- Fixed core of a brushless motor whose outer bell turns with a propeller. It carries stator and bearings and bolts to a flat arm.
- Datum: the arm's top face, on the motor axis.
- Arm: 7.5 mm thick, four M3 clearance holes on a 19 mm circle. M3 × 12 screws come up from below.
- Two bearings, 11 mm outside and 5 mm wide, with their lower faces at heights 2 and 17.5. The shaft is pulled up against the lower one.
- Stator: 14 mm bore, 15 mm tall, from height 7.5. Its windings hang down to 5.5, between radii 8 and 14, and nothing may touch them.
- Three leads and cooling air pass between the coils and the arm.
- The air gap round the stator is only 0.27 mm, so everything must run true.
- Load: 41 N up, 0.64 N m of torque.
- 8,000 a year.

Running true comes first, so the tube and both bearing seats are turned from 6061-T6 bar. The seats are 10.99 mm for a light press. A 9.5 mm land between them gives each bearing a shoulder: the lower bearing pushes up against it under thrust, and the upper one rests on it.

The tube is 13.96 mm outside, which leaves room for adhesive in the 14 mm stator. A 15 mm shoulder sets the stator at height 7.5.

The foot is then milled to a cross, 25.6 mm over its lugs and 4.5 mm thick. That thickness fits the screws: 12 − 7.5 = 4.5 mm of thread, so their tips end flush, 1 mm below the coils. Between the lugs the foot draws in to an 8 mm radius, where leads and air get through. Fillets of 2.2 mm join lugs and waist and leave room for an end mill.

The part in CadQuery (millimetres):

```python
"""Motor base."""

import math
import cadquery as cq

MOTOR_PCD = 19
BEARING_D = 11
BEARING_W = 5
BASE_D, BASE_T, BASE_LUG_R, BASE_WAIST_R, BASE_FILLET = 26, 4.5, 3.3, 8, 2.2
TUBE_D, TUBE_SHOULDER_D, TUBE_BORE = 13.96, 15, 9.5
STATOR_H = 15
STATOR_Z = 7.5
TUBE_TOP = STATOR_Z + STATOR_H
BEARINGS_Z = (2, TUBE_TOP - BEARING_W)
LEAD_IN = 0.3
BEARING_PRESS = 0.01


def polar(radius, angle):
    return radius * math.cos(math.radians(angle)), radius * math.sin(math.radians(angle))


MOTOR_HOLES = [polar(MOTOR_PCD / 2, 45 + 90 * k) for k in range(4)]


def base_profile():
    """Half section of the motor base as turned, (radius, z)."""
    seat, land, c = (BEARING_D - BEARING_PRESS) / 2, TUBE_BORE / 2, LEAD_IN
    return [(seat + c, 0), (BASE_D / 2, 0), (BASE_D / 2, BASE_T), (TUBE_SHOULDER_D / 2, BASE_T), (TUBE_SHOULDER_D / 2, STATOR_Z),
            (TUBE_D / 2, STATOR_Z), (TUBE_D / 2, TUBE_TOP - c), (TUBE_D / 2 - c, TUBE_TOP), (seat + c, TUBE_TOP), (seat, TUBE_TOP - c),
            (seat, BEARINGS_Z[1]), (land, BEARINGS_Z[1]), (land, BEARINGS_Z[0] + BEARING_W), (seat, BEARINGS_Z[0] + BEARING_W), (seat, c)]


def base_cross():
    """The base's foot: four lugs, with room for air and the leads between them."""
    cross = cq.Workplane("XY").circle(BASE_WAIST_R).extrude(TUBE_TOP)
    for angle in (0, 90):
        lugs = cq.Workplane("XY").slot2D(MOTOR_PCD + 2 * BASE_LUG_R, 2 * BASE_LUG_R, angle).extrude(TUBE_TOP)
        cross = cross.union(lugs)
    return (
        cross.edges("|Z")
        .filter(lambda e: abs(math.hypot(e.Center().x, e.Center().y) - BASE_WAIST_R) < 1e-3)
        .fillet(BASE_FILLET)
        .rotate((0, 0, 0), (0, 0, 1), 45)
    )


foot = base_cross()
screw_holes = cq.Workplane("XY").pushPoints(MOTOR_HOLES).circle(3 / 2).extrude(BASE_T)  # M3
base = (
    cq.Workplane("XZ")
    .polyline(base_profile())
    .close()
    .revolve(360, (0, 0, 0), (0, 1, 0))
    .intersect(foot)
    .cut(screw_holes)
)

result = base
```
